The base of an indoor rental robot is closed by two plastic covers that leave an opening in their flat top, and this piece fills it, level with them, 100 times a year. From a datum midway between the drive wheels (x sideways, y rearward, mm) the opening spans x ±201 and y −176 to 161 with 36 corner radii; four 30 mm posts, cut to suit, stand below at (±138, −145) and (±138, 115), and a deck plate over x ±155, y −165 to 135 is pulled down onto them by M8 screws, with up to 850 N of leg load passing at a post. A cable bundle rises at (−79, 14) through a rubber grommet made for a 28 mm hole, and somebody will lean on the rim with 500 N.

A flat lid between posts and deck needs no fixings of its own: the M8 screws that hold the deck clamp it too. The plastic covers can then come off while it stays in place with the leg.

I cut it by laser from 6 mm 5052 sheet and paint it like the covers. The outline is 400 × 335 mm with 35 mm corners, 1 mm smaller than the opening all round. Beside a post the edge stands out by 47 mm, and only the post's 30 mm hold it up. With 500 N on it, and that width alone counted, the stress in 4 mm sheet would be 500 × 47 / (30 × 4² / 6) = 294 MPa, while 5052-H32 is sure to bear only about 160 MPa before it stays bent. In 6 mm sheet it is 500 × 47 / (30 × 6² / 6) = 131 MPa, without a bend or rib. I ask the posts' designer to end them 6 mm below the covers' top, 2 mm lower than 4 mm sheet would need. The nearest parts underneath, the screw heads above the wheel springs, are then 1 mm away. Midway between two posts, 260 mm apart, it gives more, perhaps by more than that 1 mm, and whether it stays flat there and clear of the screw heads is to be tested.

The four screw holes are 9 mm. The post load is squeezed through the sheet over the full face of each post, so it causes no bending. The cable hole is 28 mm for the grommet, which is ordered for 6 mm sheet and keeps the bundle off the cut edge.

The part in build123d (millimetres):

```python
"""Hatch. The chassis' flat top; it is clamped between the posts and the deck, and the covers come off without it.
Origin: midway between the drive wheels, on the ground; z points up."""

from build123d import *

CLEARANCE = {2: 2.4, 2.5: 2.9, 3: 3.4, 4: 4.5, 5: 5.5, 6: 6.6, 8: 9}
COUNTERBORE = {2: 4.3, 2.5: 5, 3: 6.2, 4: 8, 5: 9.5, 6: 11, 8: 14.5}
DOWN = (Align.CENTER, Align.CENTER, Align.MAX)
PX = (1, 0, 0)
PY = (0, 1, 0)
PZ = (0, 0, 1)
SLAB_PLANES = {"x": (Plane.YZ, PX), "y": (Plane.XZ, PY), "z": (Plane.XY, PZ)}
COVER_TOP = 200
HATCH, HATCH_R, HATCH_T = ((-200, 200), (-175, 160)), 35, 6  # 4 mm sheet would stay bent where somebody leans on the rim beside a post
POST_POINTS = [(x, y) for x in (-138, 138) for y in (-145, 115)]
ANKLE_HALF = 75
CHEEK_GAP = 1
TRUNK_Y = 14
TRUNK_DEEP = 6
GROMMET = (19, 28)


def frame(origin, z, x=None):
    """A place whose z axis points along z."""
    return Location(Plane(origin, x_dir=x or (PY if abs(z[0]) > 0.9 else PX), z_dir=z))


def outline(points, plane=Plane.XY):
    """A face through (x, y) or (x, y, corner radius)."""
    with BuildSketch(plane, mode=Mode.PRIVATE) as sketch:
        area = sum(a[0] * b[1] - a[1] * b[0] for a, b in zip(points, [*points[1:], points[0]]))
        Polygon(*[p[:2] for p in (points if area > 0 else points[::-1])], align=None)
        for p in points:
            if len(p) > 2 and p[2]:
                fillet(sketch.vertices().sort_by_distance((*p[:2], 0))[0], p[2])
    return sketch.sketch


def slab(points, axis, start, end, mode=Mode.ADD):
    """Extrudes an outline along "x" (points are y, z), "y" (x, z) or "z" (x, y) from start to end."""
    plane, way = SLAB_PLANES[axis]
    return extrude(outline(points, plane.offset(start * plane.z_dir.dot(Vector(way)))), end - start, dir=way, mode=mode)


def rectangle(u, v, radius=0):
    return [(u[0], v[0], radius), (u[1], v[0], radius), (u[1], v[1], radius), (u[0], v[1], radius)]


def holes(place, d, depth, points=((0, 0),)):
    """Holes that go into a face."""
    with Locations(*[place * Pos(*p) for p in points]):
        Cylinder(d / 2, depth, align=DOWN, mode=Mode.SUBTRACT)


def screw_holes(place, d, depth, points=((0, 0),), sunk=0):
    holes(place, CLEARANCE[d], depth, points)
    if sunk:
        holes(place, COUNTERBORE[d], sunk, points)


def level(z, way=PZ):
    return frame((0, 0, z), way, PX)


def hatch_outline(gap=0):
    return rectangle(*((a - gap, b + gap) for a, b in HATCH), HATCH_R + gap)


TRUNK_X = -ANKLE_HALF - CHEEK_GAP - TRUNK_DEEP / 2

with BuildPart() as hatch:
    slab(hatch_outline(), "z", COVER_TOP - HATCH_T, COVER_TOP)
    screw_holes(level(COVER_TOP), 8, HATCH_T, POST_POINTS)
    holes(level(COVER_TOP), GROMMET[1], HATCH_T, [(TRUNK_X, TRUNK_Y)])

result = hatch.part
```
